A folded treadmill deck is kept upright by a telescopic strut, and this pin locks it. The inner tube is 24 mm across with a 1.5 mm wall and an 8.6 mm hole; the barrel round it is 28 mm across, 1.5 thick, with a 12.8 mm hole. Both are of S235 steel. Measured outward from the inner tube's surface, a compression spring, 8.6 mm inside and 10.4 outside, seats at 29 mm. It is 17 mm long with the pin drawn and 24 with it home. Its housing ends at 32 mm with a 6.5 mm hole, and beyond that a knob screws on with 8 mm of M6 thread. The deck's weight puts 750 N across the pin, and someone leaning on the deck 2,500 N. 50,000 a year.

The pin works in shear between two thin walls, so pressure on those walls matters more than the pin's own strength. An 8 mm tip enters the inner tube; 2,500 N shears it at 50 MPa and presses on the tube's wall at 208 MPa. In the barrel a 12 mm collar takes over. In a flat wall it would lower that to 139 MPa, but the round barrel falls away on both sides and the collar's edge has a 0.6 mm chamfer, so it bears on 11.5 mm² instead of 18, at 217 MPa. Both pressures stay below the 235 MPa at which the tubes yield. The same collar stops on the tube and carries the spring.

The tip is 7 mm long, equal to the spring's travel, with a 0.8 mm chamfer to find the hole. The collar is 5 mm thick, so it reaches out through the crest of the barrel's wall when the pin is home. A 6 mm stem runs out through the housing to a length of 48 mm, and its thread then starts 1 mm beyond the housing.

Stepped, round and needed in quantity, it suits cold heading from 23MnB4, with a rolled thread. Hardened to 34 HRC, it won't be notched by the tube's edge. It is zinc-plated.

CAD program (CadQuery, mm):

```python
"""Latch pin. z runs outward from the end of the tip, which is level with the inner tube's surface when drawn and 7 mm inside it when home."""

import cadquery as cq

PIN_D = 8
PIN_TIP = 7
COLLAR_D = 12
COLLAR_T = 5
PIN_L = 48


def pin_head():
    """The tip drops into the tube, and the collar then bears in the barrel's wall."""
    r, collar, top = PIN_D / 2, COLLAR_D / 2, PIN_TIP + COLLAR_T
    return [(0, 0), (r - 0.8, 0), (r, 0.8), (r, PIN_TIP), (collar - 0.6, PIN_TIP), (collar, PIN_TIP + 0.6), (collar, top), (3, top)]


result = (
    cq.Workplane("XZ")
    .polyline([*pin_head(), (3, PIN_L), (0, PIN_L)])
    .close()
    .revolve(360, (0, 0, 0), (0, 1, 0))
)
```
